Between the bow and stern shells of a drone's cargo container sits this middle one. Stations run aft from the drone's nose and heights down from the container's rim. It joins its neighbours at 805 and 1,295 mm, each time on a shared frame 12 mm thick. The section there is 458 mm wide at the front joint and 452 mm at the rear, and 254 mm deep at both. The cargo floor lies about 50 mm above the bottom, and rain that gets in collects under it. On the ground the container slides on two 20 mm wide skids under this shell, 55 mm either side of the centre line, which reach past both frames. Loaded, it weighs about 60 kg. Build rate is 60 a year.

Weight on the ground needn't bend this shell: each frame stands right above the skids, so the skin is only pressed between them. Four spots of 20 x 10.8 mm, half on this shell and half on its neighbours, share 590 N, about 0.7 MPa. That lets the wall stay at 1.6 mm.

It is vacuum-formed from polycarbonate, which takes knocks, and then painted. The flanks lean in by about 15 mm over the 254 mm depth, enough draft to release from the mould. The depth stays constant from end to end, so the bottom is level for the skids.

The shell is 488.8 mm long. It stops 0.6 mm short of each joint and so has 5.4 mm of seat on each frame. Two 8 mm drain holes lie on the centre line, the lowest part of the section, at 850 and 1,250 mm. With one near each frame, water gets out whichever end sits lower.

CAD program (CadQuery, mm):

```python
"""Container tub."""

import math
import cadquery as cq

SPAN = 6540
SEAM = 1.2  # gap between two covers
BOX_WALL = 1.6
BOX_ROWS = ((52, 30, 8, 2.2), (66, 76, 40, 2.3), (110, 132, 104, 2.6), (200, 174, 178, 3.3), (330, 206, 223, 4.2), (520, 221, 248, 4.7), (805, 229, 254, 5),
            (1050, 229, 254, 5), (1295, 226, 254, 5), (1600, 218, 250, 4.7), (1810, 205, 234, 4.2), (1925, 176, 198, 3.3), (1985, 128, 124, 2.6), (2012, 72, 42, 2.3), (2022, 30, 8, 2.2))
BOX_SEAMS = (805, 1295)
DRAINS_X = (850, 1250)
DRAIN_D = 8
SKIRT = 8


def sin(degrees):
    return math.sin(math.radians(degrees))


def cos(degrees):
    return math.cos(math.radians(degrees))


def curve(points):
    return cq.Edge.makeSpline(points, parameters=list(range(len(points))))


def eased(rows):
    """The rows, and one more between each two, on curves that never overshoot them."""
    steps = [math.dist(a[:3], b[:3]) for a, b in zip(rows, rows[1:])]
    rates = [[(v - u) / h for u, v in zip(a, b)] for a, b, h in zip(rows, rows[1:], steps)]
    slopes = [rates[0], *([2 * p * q / (p + q) if p * q > 0 else 0 for p, q in zip(a, b)] for a, b in zip(rates, rates[1:])), rates[-1]]
    out = []
    for k, h in enumerate(steps):
        out += [rows[k], [(a + b) / 2 + h * (p - q) / 8 for a, b, p, q in zip(rows[k], rows[k + 1], slopes[k], slopes[k + 1])]]
    return [*out, rows[-1]]


def arch(x, half, high, n):
    """Half a section from rim to rim. Its sides lean in, for draft."""
    lean, points = min(0.06 * high, 0.3 * half), []
    for angle in range(0, 181, 9):
        r = (abs(cos(angle)) ** n + abs(sin(angle)) ** n) ** (-1 / n)
        points.append(cq.Vector(x, (half - lean * r * sin(angle)) * r * cos(angle), -high * r * sin(angle)))
    return points


def skirted(edge):
    """Closes an arch by a skirt that reaches past its rim."""
    a, b = edge.startPoint(), edge.endPoint()
    out, up = (b - a).normalized() * (SKIRT / 8), cq.Vector(0, 0, SKIRT)
    corners = [b, b + out + up, a - out + up, a]
    return cq.Wire.assembleEdges([edge, *(cq.Edge.makeLine(p, q) for p, q in zip(corners, corners[1:]))])


def sunk(grid, depth):
    """A grid of points, moved in along its normals."""
    near = lambda items, k: (items[max(k - 1, 0)], items[min(k + 1, len(items) - 1)])
    return [[point - (near(row, j)[1] - near(row, j)[0]).cross(near(grid, i)[1][j] - near(grid, i)[0][j]).normalized() * depth for j, point in enumerate(row)] for i, row in enumerate(grid)]


def hull(rows, wall=0):
    """The lower half of a body, reaching past z = 0. With a wall: the room inside it."""
    grid, past_rim = sunk([arch(*row) for row in eased(rows)], -wall), cq.Vector(0, 0, 0.4)
    for i, x in ((0, rows[0][0] + wall), (-1, rows[-1][0] - wall)):
        grid[i] = [cq.Vector(x, p.y, p.z) for p in grid[i]]
    sections = [skirted(curve([row[0] + past_rim, *row[1:-1], row[-1] + past_rim])) for row in grid]
    return cq.Workplane(obj=cq.Solid.makeLoft(sections))


def stretch(x0, x1):
    """All that lies between two stations, below z = 0."""
    return cq.Workplane("XY").box(x1 - x0, SPAN, 1000, centered=(False, True, False)).translate((x0, 0, -1000))


result = (
    hull(BOX_ROWS)
    .intersect(stretch(BOX_SEAMS[0] + SEAM / 2, BOX_SEAMS[1] - SEAM / 2))
    .cut(hull(BOX_ROWS, BOX_WALL))
    .pushPoints([(x, 0) for x in DRAINS_X])
    .circle(DRAIN_D / 2)
    .cutBlind(-300)
)
```
